Where a servo motor's power lead enters the housing, a small cover must anchor it and keep out water jets. Positions run rearward from the seam between frame and rear bracket.

- The bracket has a flat pad behind the seam, 19 mm long and at least 25.2 mm wide, level with the frame's top. The wire slot in it is 8.8 mm long and 8.6 mm wide, centred at 10. M3 threads lie at 4.5, 8.2 mm to either side.
- A 1.5 mm rubber gasket lies under the whole cover, on the pad and on the frame's top, and should be squeezed to 1.15 mm.
- The lead is 6 mm thick and leaves forward, its middle 4.7 mm above the squeezed gasket. Its jacket carries a hexagon ferrule, 8 mm across flats and 3.5 mm long, and a rubber bush 8.8 mm wide and 2.6 mm long, arched over the lead and with a flat foot on the gasket.
- Inside, four 1.5 mm cores turn down into the slot, three of them live at 200 V.
- The lead is pulled with 40 N, pushed and twisted.
- Room: 18 mm behind the seam, 15 mm ahead of it, 20 mm high.
- Our dies and moulds have no slides. Up to 100 C. 50,000 a year.

Live cores bend inside this cover, so it is moulded in flame-retardant PBT with 30% glass. Everything inside opens toward the rim, and the mould needs no slide.

The ferrule lies in a pocket 8.1 mm wide and 3.6 mm long at its bottom. Its end walls stop pull and push, and the pocket's sides stop the hexagon from turning. This part may sit over the frame because it only anchors.

Sealing starts behind the seam. The bush begins 0.4 mm behind it, in a pocket 8.4 mm wide, which squeezes the 8.8 mm bush. The bulkhead there, the screw bays and the rear rim press the gasket in a closed ring round the slot, all on the bracket's pad.

The screw lugs are 2.85 mm thick. With 4 mm steel sleeves in their 4.2 mm holes, the gasket's gap is 4 - 2.85 = 1.15 mm, and the screws load steel instead of plastic. The outer walls are 1.6 mm, and 1.5 mm round the screw bays. They thin to 1.1 mm in front of the ferrule pocket's bottom and between the bush's pocket and the bays.

CAD program (CadQuery, mm):

```python
"""Power lead cover.

x runs rearward from the cover's front edge, which lies 7 mm ahead of the seam between frame and bracket; z runs up from the squeezed gasket.
"""

import math
import cadquery as cq

HEAD_ROOM = 6.4
DRAFT = 1
BUSH_SQUEEZE = 0.2
CAP_L = 23.5
CAP_W = 25
CAP_H = 11.6
CAP_TOP_W = 10
CAP_SKIRT = 2
CAP_WALL = 1.6
CAP_EDGE = 1.2
CAP_LEAN, CAP_BEVEL = 6, 6
CAP_SCREW_AT, CAP_SCREW_Y, SLEEVE = 11.5, 8.2, (4, 3.2, 4)  # the sleeve takes the screw's force and sets the gasket's gap
POWER_LEAD_H = 4.7
CAP_NOTCH_W = 6.2
GASKET_GAP = 1.15
CAP_LUG_H = SLEEVE[2] - GASKET_GAP
GRIP_AT, GRIP_L, GRIP_FLATS, GRIP_PLAY, CAP_RIB_T = 2.2, 3.5, 8, 0.1, 1.2  # the hexagon ferrule and its pocket
POWER_BUSH_AT, POWER_BUSH_L, POWER_BUSH_W = 7.4, 2.6, 8.4  # behind the seam between frame and bracket
CAP_ROOM_AT = POWER_BUSH_AT + POWER_BUSH_L + BUSH_SQUEEZE + CAP_RIB_T


def cos(degrees):
    return math.cos(math.radians(degrees))


def tan(degrees):
    return math.tan(math.radians(degrees))


CAP_SCREWS = [(CAP_SCREW_AT, -CAP_SCREW_Y), (CAP_SCREW_AT, CAP_SCREW_Y)]


def cap_outline(plane, points, inset):
    """An outline of the cover with its mirror image below the rim, so that an inset leaves the rim open."""
    outline = cq.Workplane(plane).polyline(points + [(x, -y) for x, y in points[-2:0:-1]]).close()
    return outline.offset2D(-inset, "intersection") if inset else outline


def cap_body(inset=0):
    """The cover's solid form; with an inset, the room inside it."""
    half, lean, upright = CAP_W / 2, CAP_H * tan(CAP_LEAN), tan(1.5 * DRAFT)
    eaves = CAP_H - CAP_BEVEL
    side = [(CAP_L, 0), (CAP_L - eaves * upright, eaves), (CAP_L - CAP_BEVEL, CAP_H), (lean, CAP_H), (0, 0)]
    front = [(half, 0), (half - CAP_SKIRT * upright, CAP_SKIRT), (CAP_TOP_W / 2, CAP_H), (-CAP_TOP_W / 2, CAP_H), (CAP_SKIRT * upright - half, CAP_SKIRT), (-half, 0)]
    above_rim = cq.Workplane("XY").rect(3 * CAP_L, 3 * CAP_W).extrude(2 * CAP_H)
    return (
        cap_outline("XZ", side, inset)
        .extrude(CAP_W, both=True)
        .intersect(cap_outline("YZ", front, inset).extrude(CAP_L))
        .intersect(above_rim)
        .edges("not <Z")
        .fillet(CAP_EDGE - inset / 4)
    )


def arch(width):
    """The outline of a notch over the power lead, open toward the gasket."""
    half = width / 2
    return (
        cq.Workplane("YZ")
        .moveTo(half + 0.1, 0)
        .lineTo(half, POWER_LEAD_H)
        .threePointArc((0, POWER_LEAD_H + half), (-half, POWER_LEAD_H))
        .lineTo(-half - 0.1, 0)
        .close()
    )


def screw_bays(z, width, taper):
    """The two bays, open to the sides, in which the cover's screws stand."""
    return (
        cq.Workplane("XY", origin=(0, 0, z))
        .pushPoints([(x, 1.5 * y) for x, y in CAP_SCREWS])
        .slot2D(CAP_SCREW_Y + width, width, 90)
        .extrude(CAP_H, taper=-taper)
    )


def cap_pocket(x, length, width, depth):
    """A drafted pocket, up from the rim, for a piece of that length on the lead."""
    flare = 2 * depth * tan(0.7 * DRAFT)
    return (
        cq.Workplane("XY", origin=(x + length / 2, 0, 0))
        .rect(length + GRIP_PLAY + flare, width + flare)
        .workplane(offset=depth)
        .rect(length + GRIP_PLAY, width)
        .loft()
    )


def make_power_lead_cover():
    """Over the frame it only anchors the lead. The bulkhead with the bush, the screws' bays and the rim behind them
    press the gasket in a closed ring round the wire slot, all on the rear bracket's milled pad."""
    pocket = GRIP_FLATS + GRIP_PLAY
    bulkhead_l = CAP_ROOM_AT - POWER_BUSH_AT + CAP_RIB_T
    bulkhead = (
        cq.Workplane("XY")
        .center(CAP_ROOM_AT - bulkhead_l / 2, 0)
        .rect(bulkhead_l, CAP_W)
        .extrude(CAP_H, taper=-0.7 * DRAFT)
    )
    # cheeks of the ferrule's pocket
    cheeks = (
        cq.Workplane("XY")
        .center(POWER_BUSH_AT / 2, 0)
        .rect(POWER_BUSH_AT, pocket + 2 * CAP_RIB_T)
        .extrude(CAP_H, taper=-0.7 * DRAFT)
    )
    room = (
        cap_body(CAP_WALL)
        .cut(screw_bays(0, HEAD_ROOM + 2 * CAP_WALL - 0.6, DRAFT))
        .cut(bulkhead)
        .cut(cheeks)
    )
    bush_seat = cap_pocket(POWER_BUSH_AT, POWER_BUSH_L, CAP_W, CAP_H).intersect(arch(POWER_BUSH_W).extrude(CAP_L))
    screw_holes = cq.Workplane("XY").pushPoints(CAP_SCREWS).circle(SLEEVE[0] / 2 + 0.1).extrude(CAP_H)
    return (
        cap_body()
        .cut(room)
        .cut(screw_bays(CAP_LUG_H, HEAD_ROOM - 0.3, DRAFT))
        .cut(arch(CAP_NOTCH_W).extrude(CAP_ROOM_AT + 1))
        .cut(cap_pocket(GRIP_AT, GRIP_L, pocket, POWER_LEAD_H + GRIP_FLATS / 2 / cos(30) + GRIP_PLAY))
        .cut(bush_seat)
        .cut(screw_holes)
    )


result = make_power_lead_cover()
```
